A robot thumb needs two crossed axes at its root, and this part links them. Datum: the upright swing axis is z.

- Two fixed lugs face each other at z = −16.7 and 6.2. From each, a 5 mm steel journal reaches 4.15 mm inward.
- The second axis crosses y = 20, z = 0 and slopes down 45° away from the swing axis. A yoke 18 mm long turns on it, with a 7.9 mm radius underneath. Its two pivots have M6 × 0.5 threads and come in from outside; their heads, 9 mm across and 1 mm high, seat on the outer faces of this part's lugs.
- Two strands of 1 mm cord turn this part, one each way, on a 7 mm radius at its lower end. Both are knotted there at one place, which lies on the other side in the other hand; the working strand pulls up to 550 N.
- Two more cords turn the yoke on a 7.2 mm radius. They arrive from both sides in liners with end caps 2.6 mm across and 1.6 mm long.
- The thumb's tip takes 25 N, up to 128 mm from the swing axis.
- The same part must fit left and right hands. Indoors; 300 a year.

Two axes at 45° and the cords' track and seats have to stay true to each other, so this is one block of 7075, milled. It is 13.6 mm wide.

The swing bore takes flanged plain bushes, 5 × 7 × 4 mm, at its two ends. Their middles are 18.7 mm apart, so the tip's 25 × 128 = 3,200 N mm becomes about 171 N on each, or 9 MPa before the cord's pull. The flanges are let in 0.9 mm and take the thrust.

The oblique fork is 18.4 mm wide inside, which leaves the yoke 0.2 mm a side. Its lugs are 3.5 mm thick, seven pitches of the fine thread. The upper lug has a 9.4 mm spot face for its pivot's head: without it, the fillet at the lug's foot stands up to 0.35 mm high under the head's edge, and the head can't seat. It is sunk 0.05 mm into the outer face, so that it cleans up all round. The fork's floor lies 8.8 mm below the axis, 0.9 mm clear of the yoke, with a pocket in it where the yoke's cords cross. Their liner seats rise at 29°, in line with the track.

The swing cords run round a boss of 6.5 mm radius. Knot holes and pockets are on both sides, so one part serves either hand. Each hand's two strands share one hole. It is 2 mm wide, since the 1.35 mm that does for one strand doesn't pass two side by side, and lies 7.6 mm from the swing axis, just clear of the boss. A knot in both is 3.6 mm across and 4 mm long, too big for a single knot's 3 mm pocket, so the pocket is 4.2 mm wide and reaches 2.1 mm past the hole's middle. That leaves 1.3 mm of wall to the swing bore.

CAD program (FreeCAD, mm):

```python
"""Thumb bracket. Swings about z; its oblique fork carries the thumb's yoke"""

import math
import FreeCAD as App
import Part
from FreeCAD import Vector

SWING_ARM, ROOT_RISE = 20, 45  # from the swing axis to the oblique rotation axis, and the rise of the thumb's yoke
BUSHES = {5: dict(outside=7, flange=10, lip=1)}
LEAD_IN, LUG_PLAY = 0.3, 0.2  # beside a yoke; the bushes' flanges stand out into it and take the thrust
THRUST_PLAY = 0.1  # what each flange leaves of it, so that no hinge binds as widths and flanges scatter
PRESS = 0.02
INSIDE_R = 2.1  # inside corners that a 4 mm cutter leaves
CORD = 1
CORD_R = {"swing": 7}  # to the cord's middle
YOKES = {"thumb": dict(depth=18, bore=5, track=1.8)}
SEAT = dict(cord=1.25)  # for a liner's ground end
KNOT = dict(hole=2, pocket=4.2, depth=4, bracket=30)  # for one knot in both of the swing's strands; the angle places it on its track
FERRULE = dict(length=1.6, seat=2.65)  # the hardened cap by which a liner bears on aluminium, with 190 MPa at most in a seat
BASE = dict(lug=3.5)
PIVOTS = {"thumb": dict(head=9, thread=6)}
BRACKET = dict(half=6.8, top=6, bottom=-16.5, groove=1.8, floor=-8.8, horn=7, bevel=2.2, pocket=(7.6, 4.6, 2.6), seat=-10.4, slant=29)
X = Vector(1, 0, 0)
Z = Vector(0, 0, 1)
FAR = 40
sin, cos, tan = (lambda a: math.sin(math.radians(a))), (lambda a: math.cos(math.radians(a))), (lambda a: math.tan(math.radians(a)))


def outline(*corners):
    """A polygon through corners (u, v) or (u, v, radius)."""
    points = [Vector(c[0], c[1], 0) for c in corners]
    bends = []
    for i, corner in enumerate(corners):
        r = corner[2] if len(corner) > 2 else 0
        back = (points[i - 1] - points[i]).normalize()
        ahead = (points[(i + 1) % len(points)] - points[i]).normalize()
        half = back.getAngle(ahead) / 2
        reach = r / math.tan(half)
        middle = points[i] + (back + ahead).normalize() * (r / math.sin(half) - r)
        bends.append((r, points[i] + back * reach, middle, points[i] + ahead * reach))
    edges = []
    for (r, start, middle, end), following in zip(bends, bends[1:] + bends[:1]):
        if r:
            edges.append(Part.Arc(start, middle, end).toShape())
        edges.append(Part.LineSegment(end, following[1]).toShape())
    return Part.Face(Part.Wire(edges))


def slab(u0, u1, v0, v1, r=0):
    return outline(*[(u, v, r) for u, v in ((u0, v0), (u1, v0), (u1, v1), (u0, v1))])


def round_end(r):
    """All that lies outside a half disc, on the side of +v."""
    a, b = Vector(-r, 0, 0), Vector(r, 0, 0)
    arc = Part.Arc(a, Vector(0, r, 0), b).toShape()
    rest = [b, Vector(FAR, 0, 0), Vector(FAR, FAR, 0), Vector(-FAR, FAR, 0), Vector(-FAR, 0, 0), a]
    lines = [Part.LineSegment(p, q).toShape() for p, q in zip(rest, rest[1:])]
    return Part.Face(Part.Wire([arc] + lines))


def prism(face, w0, w1, place=App.Placement()):
    """Extrudes a face in (u, v) from w0 to w1, then places it."""
    solid = face.translated(Vector(0, 0, w0)).extrude(Vector(0, 0, w1 - w0))
    return solid.transformed(place.toMatrix())


def hole(at, way, d, depth):
    """A hole from a point on a face."""
    return Part.makeCylinder(d / 2, depth, at, way)


def bush_recess(bore, gap):
    """How deep a bush's flange is let into its face."""
    return BUSHES[bore]["lip"] - gap + THRUST_PLAY


def bush_seats(bore, a, b, gap):
    """Reamed seats at a and b, each with a lead-in and the recess for a bush's flange."""
    size, recess = BUSHES[bore], bush_recess(bore, gap)
    d = size["outside"] - PRESS
    tools = [hole(a, b - a, d, (b - a).Length)]
    for mouth, run in ((a, b - a), (b, a - b)):
        run.normalize()
        tools.append(hole(mouth, run, size["flange"] + 0.3, recess))
        tools.append(Part.makeCone(d / 2 + LEAD_IN, d / 2, LEAD_IN, mouth + run * recess, run))
    return tools


ROOT = App.Placement(Vector(0, SWING_ARM, 0), App.Rotation(X, ROOT_RISE - 90))  # the thumb's yoke in its bracket
ROTATION_TRACK = 0.4 - (YOKES["thumb"]["depth"] - YOKES["thumb"]["track"]) / 2


def rotation_seat(s):
    """In the yoke's frame, the mouth of a liner's seat in the bracket and its direction, which is a tangent to the cord's track."""
    k = BRACKET
    drop = (k["half"] - k["pocket"][0] / 2) * tan(k["slant"])
    return Vector(s * k["half"], ROTATION_TRACK, k["seat"] - drop), Vector(-s * cos(k["slant"]), 0, sin(k["slant"]))


def point(x, y, z):
    return ROOT.multVec(Vector(x, y, z))


def way(x, y, z):
    return ROOT.Rotation.multVec(Vector(x, y, z))


def on(y, z):
    p = point(0, y, z)
    return p.y, p.z


k, inner = BRACKET, YOKES["thumb"]["depth"] / 2 + LUG_PLAY
half, top, bottom, floor, horn = k["half"], k["top"], k["bottom"], k["floor"], k["horn"]
outer, boss, shoulder = inner + BASE["lug"], CORD_R["swing"] - CORD / 2, bottom + k["groove"]
neck, chin = on(-outer, 0)[0] - on(-outer, 0)[1] + top, on(outer, 0)[0] - on(outer, 0)[1] + shoulder

side = outline((-half, bottom), (half, bottom), (half, shoulder), (chin, shoulder, 4), on(outer, horn), on(inner, horn), (*on(inner, floor), 1.6),
               (*on(-inner, floor), 1.6), on(-inner, horn), on(-outer, horn), (neck, top, INSIDE_R), (-half, top))
# The side view lies in (y, z)
part = prism(side, -half, half, App.Placement(Vector(0, 0, 0), App.Rotation(Vector(1, 1, 1), 120)))
cuts = [prism(round_end(half), -FAR, FAR, App.Placement(Vector(0, 0, 0), App.Rotation(Z, 180)))]
upright = ROOT * App.Placement(Vector(0, 0, 0), App.Rotation(X, 90))
for s in (-1, 1):
    cuts.append(prism(round_end(half), -s * inner, -s * (outer + 0.1), upright))
    cuts.append(hole(point(0, s * outer, 0), way(0, -s, 0), PIVOTS["thumb"]["thread"], BASE["lug"] + 0.1))
    bevel = outline((s * (half - k["bevel"]), outer), (s * half, outer - k["bevel"]), (s * half, outer))
    cuts.append(prism(bevel, -FAR / 2, FAR / 2, ROOT))
# The upper pivot's spot face, which clears the fillet at its lug's foot
cuts.append(hole(point(0, -outer - 1, 0), way(0, 1, 0), PIVOTS["thumb"]["head"] + 0.4, 1.05))
cuts += bush_seats(YOKES["thumb"]["bore"], Vector(0, 0, bottom), Vector(0, 0, top), LUG_PLAY)
# The track of the swing's cords, with a hole and a knot's pocket for each hand
low = Vector(0, 0, bottom - 1)
cuts.append(Part.makeCylinder(2 * boss, k["groove"] + 1, low).cut(Part.makeCylinder(boss, k["groove"] + 1, low)))
for s in (-1, 1):
    reach = boss + KNOT["hole"] / 2 + 0.1
    x, y = reach * sin(KNOT["bracket"]), reach * cos(KNOT["bracket"])
    cuts.append(hole(Vector(s * x, y, bottom), Z, KNOT["hole"], k["groove"] + KNOT["depth"]))
    cuts.append(hole(Vector(s * half, y, shoulder + KNOT["depth"]), Vector(-s, 0, 0), KNOT["pocket"], half - x + KNOT["pocket"] / 2))
# The seats of the rotation's liners, whose cords cross in a pocket under the yoke
w, length, depth = k["pocket"]
cuts.append(prism(slab(-w / 2, w / 2, 0.05 - inner, length - inner, INSIDE_R), floor - depth, floor + 2, ROOT))
for s in (-1, 1):
    mouth, run = rotation_seat(s)
    cuts.append(hole(point(*(mouth - run)), way(*run), SEAT["cord"], half - 0.5))
    cuts.append(hole(point(*(mouth - run)), way(*run), FERRULE["seat"], FERRULE["length"] + 1))

for tool in cuts:
    part = part.cut(tool)

result = part.removeSplitter()
Part.show(result)
```
